In a drone's outrunner motor, one rotating part joins the magnet ring, the shaft and the propeller's hub. Heights are from the top of the fixed bearing housing.

- The part rests on a 1 mm shim, 10 mm in diameter, over the upper bearing.
- The 8 mm shaft has a 10 mm head whose underside sits at +7 mm.
- The hub stands at the same height and is held by four M3 screws on a 23 mm circle.
- The magnet ring, 67 mm outside and 64.6 mm in the bore, begins at −2 mm.
- The 60 mm stator core starts at −8 mm, with windings up to −5 mm inside 57 mm.
- A fixed cowl surrounds it with a 69 mm mouth.

It passes 55 N of thrust and 1.5 N·m at up to 6,300 rpm, and cooling air must leave the windings upward. Four go on each aircraft: 400 a year.

Running true at 6,300 rpm decides the process: the bell is turned from 6061, then its openings are milled.

The disc is 6 mm thick, filling the space between shim and shaft head. Its bore is 7.97 mm, a press fit on the 8 mm shaft, and thrust pulls the disc against the head rather than out of the fit. The same thickness gives the M3 hub screws their thread.

A 64.5 mm spigot, 4 mm long, centres the magnet ring for gluing. The 67 mm rim leaves 1 mm all round in the cowl's mouth.

Eight 14 mm windows on a 23.5 mm radius let the air out and leave spokes 4 mm wide at the narrowest. At that radius 1.5 N·m is 64 N, or 8 N a spoke. Eight notches, 5 mm wide and 3.5 mm deep, run outward from the windows through the top of the rim.

CAD program (OpenSCAD, mm):

```openscad
// Motor bell.

$fn = 192;

BOND = 0.1;
SHAFT_D = 8;
RING_BORE = 64.6;
RING_TOP = -2;
BELL_D = 67;
BELL_UNDER = 1;
BELL_TOP = 7;
BELL_SKIRT = -6;
BELL_BORE = 61.6;
BELL_WINDOWS = 8;
BELL_WINDOW_D = 14;
BELL_WINDOW_R = 23.5;
BELL_NOTCH = 5;
BELL_NOTCH_DEEP = 3.5;
HUB_PCD = 23;

BELL_PRESS = 0.03;
LEAD_IN = 0.4;

eps = 0.01;

module polar_locations(r, count) {
    for (k = [0 : count - 1])
        rotate([0, 0, 360 * k / count])
            translate([r, 0, 0])
                children();
}

module blank() {
    skirt_r = (RING_BORE - BOND) / 2;
    shaft_r = (SHAFT_D - BELL_PRESS) / 2;

    rotate_extrude()
        polygon([
            // outside
            [BELL_D / 2 - 1, BELL_TOP],
            [BELL_D / 2, BELL_TOP - 1],
            [BELL_D / 2, RING_TOP],
            [skirt_r, RING_TOP],
            [skirt_r, BELL_SKIRT + 0.4],
            [skirt_r - 0.4, BELL_SKIRT],
            // bore
            [BELL_BORE / 2, BELL_SKIRT],
            [BELL_BORE / 2, BELL_UNDER],
            [shaft_r, BELL_UNDER],
            [shaft_r, BELL_TOP - LEAD_IN],
            [shaft_r + LEAD_IN, BELL_TOP]
        ]);
}

module bell() {
    difference() {
        blank();

        translate([0, 0, BELL_UNDER - eps])
            linear_extrude(BELL_TOP - BELL_UNDER + 2 * eps) {
                polar_locations(BELL_WINDOW_R, BELL_WINDOWS)
                    circle(d = BELL_WINDOW_D);
                polar_locations(HUB_PCD / 2, 4)
                    circle(d = 3); // propeller seat: four M3 on a 23 mm circle
            }

        translate([0, 0, BELL_TOP - BELL_NOTCH_DEEP])
            linear_extrude(BELL_NOTCH_DEEP + eps)
                polar_locations(BELL_WINDOW_R + 6, BELL_WINDOWS)
                    square([12, BELL_NOTCH], center = true);
    }
}

bell();
```
